Three AA cells, up to 14.5 mm across and 50.5 mm long, lie side by side with alternating ends in a toy's head. Heights are from this piece's rim, lengths from the middle of the cells. Two body shells close on it from the sides; each has sockets 1.5 mm down, which narrow from 3.2 mm across at the face to 3.1 mm at a depth of 4.2 mm, at 18.2 mm in front and 16.8 mm behind, with faces 24.3 mm from centre. Sprung contacts of 0.3 mm strip need 3 mm at each end and 4 mm wide tails through the floor. A lid rests on the rim with up to 50 N; its M2.5 screw comes down 33.6 mm behind, into a nut 5 mm across flats, and carries a 5 mm retaining washer. A circuit board hangs 23.4 mm down on two screws 37 mm apart. Reversed cells must not connect. 200,000 a year.

Cells at 14.9 mm pitch and 3 mm of spring at both ends set a room of 45 × 56.5 mm, 16.6 mm deep. ABS walls of 1.3 mm are enough around it, and injection moulding adds every fitting in one piece.

Four 3 mm side pegs drop into the shells' sockets as these close, so no screws are needed. Each takes 12.5 N of the lid's load.

Beside every plus contact, two shoulders reach 4.2 mm from the wall. A cell's pip passes between them; a flat end stops short. Raised plus and minus signs show the way.

The nut is pressed into its pocket from below, so the lid screw pulls it against a roof. But ISO 4032 lets the nut measure 4.82 to 5 mm: in a plain pocket 4.94 mm across flats, a small nut would be up to 0.12 mm loose and could drop out when the screw is undone. So three alternate flats of the pocket have crush ribs 0.1 mm high, which leave a circle of 4.74 mm between them and grip even the smallest nut by 0.08 mm. A shallow seat above holds the washer while the screw is pushed through. Two bosses underneath carry the board.

CAD program (build123d, mm):

```python
"""Battery tray. Its rim is at z = 155.5 and the middle of the cells at y = 1.2; the front is toward -y."""

import math
from build123d import *

THIN = 1.3
DRAFT = 0.8
RUN = 0.2  # on the diameter of a running fit
LEAD_IN = 0.6
PILOT = 1.7
BOSS = 4.6
LID_SCREW_Y = 34.8
LID_SCREW = 2.5
RETAINER, NUT, NUT_Z = (1.9, 5.0, 0.5), (5.0, 2.0), 148.5  # bore, outside and thickness; ISO 4032 M2.5
NUT_RIB = (0.5, 0.1)  # width and height
CELL_D = 14.3
CELL_PITCH = 14.9
CELL_Z = 148.2
CELL_Y = 1.2
CELL_WAYS = {-1: 1, 0: -1, 1: 1}  # each bay's plus end: at the back (1) or the front
TRAY_ROOM, TRAY_FLOOR, TRAY_TOP = (45.0, 56.5), 138.9, 155.5
TRAY_PEG, TRAY_PEGS = 3.0, (-17.0, 18.0)
STRIP = 0.3
FINGER_W = 6.0
TAIL = (4.0, 4.3)
CRADLES = (CELL_Y - 14, CELL_Y + 14)
POLE_GUARD = (3.4, 4.2)  # from the cell's axis and from the wall: a flat end stops 0.2 short of the plus finger, and only the pip reaches it
POLE_SIGN, POLE_SIGN_Y = (5.0, 1.0, 0.4), 19.0  # length, line and height of the plus and minus on the floor
MAIN_BOARD_Y = 1.0
MAIN_BOARD_Z = 132.1
MAIN_SCREW_X = 18.5
Z = Vector(0, 0, 1)


def sin(angle):
    return math.sin(math.radians(angle))


def cos(angle):
    return math.cos(math.radians(angle))


def polar(radius, angle):
    return radius * cos(angle), radius * sin(angle)


def peg(start, end, d, draft=DRAFT):
    """A round boss or core pin, d across at its start; it narrows toward its end, or widens if the draft is negative."""
    way = Vector(end) - Vector(start)
    plane = Plane(start, z_dir=way)
    if not draft:
        return Solid.make_cylinder(d / 2, way.length, plane)
    return Solid.make_cone(d / 2, d / 2 - way.length * math.tan(math.radians(draft)), way.length, plane)


def hole(start, end, d):
    return peg(start, end, d, 0)


def pilot(start, end):
    """The cored hole of a tapping screw."""
    return peg(start, end, PILOT + 0.08, 0.6)


def block(x0, x1, y0, y1, z0, z1):
    return Solid.make_box(abs(x1 - x0), abs(y1 - y0), abs(z1 - z0), Plane((min(x0, x1), min(y0, y1), min(z0, z1))))


def oblong(u0, u1, v0, v1):
    return [(u0, v0), (u1, v0), (u1, v1), (u0, v1)]


def outline(points, inset=0.0, radius=0.0):
    """A polygon, moved in by inset, with round corners."""
    corners = [Vector(*p) for p in points]
    hand = math.copysign(1, sum(a.cross(b).Z for a, b in zip(corners, corners[1:] + corners[:1])))
    moved = []
    for a, b, c in zip(corners[-1:] + corners, corners, corners[1:] + corners[:1]):
        first, second = Z.cross(b - a).normalized() * hand, Z.cross(c - b).normalized() * hand
        moved.append(b + (first + second) * (inset / (1 + first.dot(second))))
    face = Face(Wire.make_polygon(moved))
    return (face.fillet_2d(radius, face.vertices()) if radius else face).outer_wire()


def prism(plane, points, start, end, draft=DRAFT, inset=0.0, radius=0.0):
    """The polygon drawn along the plane's normal; it narrows from start to end, or widens if the draft is negative."""
    first = plane.offset(start) * outline(points, inset, radius)
    if not draft:
        return Solid.extrude(Face(first), plane.z_dir * (end - start))
    shrink = abs(end - start) * math.tan(math.radians(draft))
    return Solid.make_loft([first, plane.offset(end) * outline(points, inset + shrink, radius)], ruled=True)


def turned(plane, profile):
    """A solid of revolution about the plane's normal, from (radius, height) points; a list among them is a smooth curve."""
    with BuildPart() as body:
        with BuildSketch(Plane.XZ):
            with BuildLine():
                runs = [step if isinstance(step, list) else [step] for step in profile]
                for run, following in zip(runs, runs[1:] + runs[:1]):
                    if len(run) == 3:
                        ThreePointArc(*run)
                    elif len(run) > 3:
                        Spline(*run)
                    if run[-1] != following[0]:
                        Line(run[-1], following[0])
            make_face()
        revolve(axis=Axis.Z)
    return plane * body.part.solid()


def tray_end(side):
    return CELL_Y + side * TRAY_ROOM[1] / 2


def contact_places():
    """The two end contacts and the two bridges: x, and front (-1) or back (1)."""
    return [(-CELL_PITCH, 1), (CELL_PITCH, -1)], [(-CELL_PITCH / 2, -1), (CELL_PITCH / 2, 1)]


def tray_plan():
    return oblong(-TRAY_ROOM[0] / 2, TRAY_ROOM[0] / 2, tray_end(-1), tray_end(1))


def tray_room():
    return prism(Plane.XY, tray_plan(), TRAY_FLOOR, TRAY_TOP + 1, -0.6, radius=0.6)


def retainer_seat():
    """The retainer lies here when the screw is first pushed through it; the step below lets it dish."""
    _, outside, thick = RETAINER
    r, floor = outside / 2 + 0.15, -thick - 0.1
    return turned(Plane((0, LID_SCREW_Y, TRAY_TOP)), [(0, 1), (r, 1), (r, floor), (LID_SCREW / 2 + 0.7, floor), (LID_SCREW / 2, floor - 0.7), (0, floor - 0.7)])


def hexagon(across_flats):
    return [polar(across_flats / 2 / cos(30), 60 * k) for k in range(6)]


def nut_ribs():
    """Crush ribs on three alternate flats of the nut's pocket, with a lead-in below; the circle between them is 4.74 across, and the smallest nut 4.82."""
    flat, (wide, high), top = (NUT[0] - 0.06) / 2, NUT_RIB, NUT_Z + NUT[1] + 0.1
    profile = [(flat + high, NUT_Z - 0.7), (flat - high, NUT_Z), (flat - high, top), (flat + high, top)]
    return [prism(Plane((0, LID_SCREW_Y, 0), x_dir=(*polar(1, angle), 0), z_dir=(*polar(1, angle - 90), 0)), profile, -wide / 2, wide / 2, 0) for angle in (30, 150, 270)]


def pole_guards():
    """Two shoulders beside each plus finger; where a bridge's bar passes, the shoulder stands off the wall."""
    (beside, reach), (_, bridges) = POLE_GUARD, contact_places()
    guards = []
    for k, side in CELL_WAYS.items():
        for x in (k * CELL_PITCH + s * (beside + THIN / 2) for s in (1, -1)):
            start = 1.2 if any(end == side and abs(x - middle) < (CELL_PITCH + FINGER_W) / 2 for middle, end in bridges) else -0.5
            profile = [(start, TRAY_FLOOR - 0.2), (reach + 0.1, TRAY_FLOOR - 0.2), (reach, CELL_Z + 1), (reach - 1.6, CELL_Z + 4.5), (start + 0.15, CELL_Z + 4.5)]
            guards.append(prism(Plane.YZ, [(tray_end(side) - side * d, z) for d, z in profile], x - 2, x + 2, 0)
                          & prism(Plane.XY, oblong(x - THIN / 2, x + THIN / 2, -40, 40), TRAY_FLOOR - 0.5, TRAY_TOP, 0.6, inset=-0.1))
    return guards


rim, bottom, reach = TRAY_TOP - TRAY_PEG, TRAY_FLOOR - THIN, TRAY_ROOM[0] / 2 + 6
long, line, high = POLE_SIGN
boss, boss_end = NUT[0] / 2 + 1.8, NUT_Z - 0.8
pin = [(0, -reach), (TRAY_PEG / 2 - LEAD_IN, -reach), (TRAY_PEG / 2 - 0.025, LEAD_IN - reach)]
with BuildPart() as tray:
    add(prism(Plane.XY, tray_plan(), TRAY_TOP, rim, 0, inset=-THIN - 0.15, radius=2))
    add(prism(Plane.XY, tray_plan(), rim, bottom, 0.6, inset=-THIN - 0.1, radius=1.9))
    add([turned(Plane.YZ.shift_origin((0, y, TRAY_TOP - TRAY_PEG / 2)), [*pin, *[(r, -x) for r, x in pin[::-1]]]) for y in TRAY_PEGS])
    add(prism(Plane.XY, oblong(-boss, boss, tray_end(1) - 2, LID_SCREW_Y + boss - 0.4), TRAY_TOP, boss_end, 0.6, radius=2.5))
    add([peg((x, MAIN_BOARD_Y, MAIN_BOARD_Z), (x, MAIN_BOARD_Y, bottom + 0.1), BOSS, -DRAFT) for x in (MAIN_SCREW_X, -MAIN_SCREW_X)])
    add(tray_room(), mode=Mode.SUBTRACT)
    with BuildPart():
        add([prism(Plane.XY, oblong(-23, 23, y - 0.6, y + 0.6), TRAY_FLOOR - 0.2, CELL_Z - 3) for y in CRADLES])
        add([hole((k * CELL_PITCH, -40, CELL_Z), (k * CELL_PITCH, 40, CELL_Z), CELL_D + 0.2) for k in CELL_WAYS], mode=Mode.SUBTRACT)
    add(pole_guards())
    with BuildSketch(Plane.XY.offset(TRAY_FLOOR)):
        with Locations([(k * CELL_PITCH, CELL_Y + s * POLE_SIGN_Y) for k in CELL_WAYS for s in (1, -1)]):
            Rectangle(long, line)
        with Locations([(k * CELL_PITCH, CELL_Y + side * POLE_SIGN_Y) for k, side in CELL_WAYS.items()]):
            Rectangle(line, long)
    extrude(amount=high)
    for x, side in sum(contact_places(), []):
        add(block(x - TAIL[0] / 2 + 0.04, x + TAIL[0] / 2 - 0.04, tray_end(side), tray_end(side) - side * (STRIP + 0.02), bottom - 1, TRAY_FLOOR + 0.5), mode=Mode.SUBTRACT)
    add([retainer_seat(), hole((0, LID_SCREW_Y, boss_end), (0, LID_SCREW_Y, TRAY_TOP), LID_SCREW + RUN)], mode=Mode.SUBTRACT)
    add(prism(Plane((0, LID_SCREW_Y, 0)), hexagon(NUT[0] - 0.06), boss_end - 1, NUT_Z + NUT[1], 0), mode=Mode.SUBTRACT)
    add(nut_ribs())
    add([pilot((x, MAIN_BOARD_Y, MAIN_BOARD_Z), (x, MAIN_BOARD_Y, bottom + 0.4)) for x in (MAIN_SCREW_X, -MAIN_SCREW_X)], mode=Mode.SUBTRACT)

result = tray.part
```
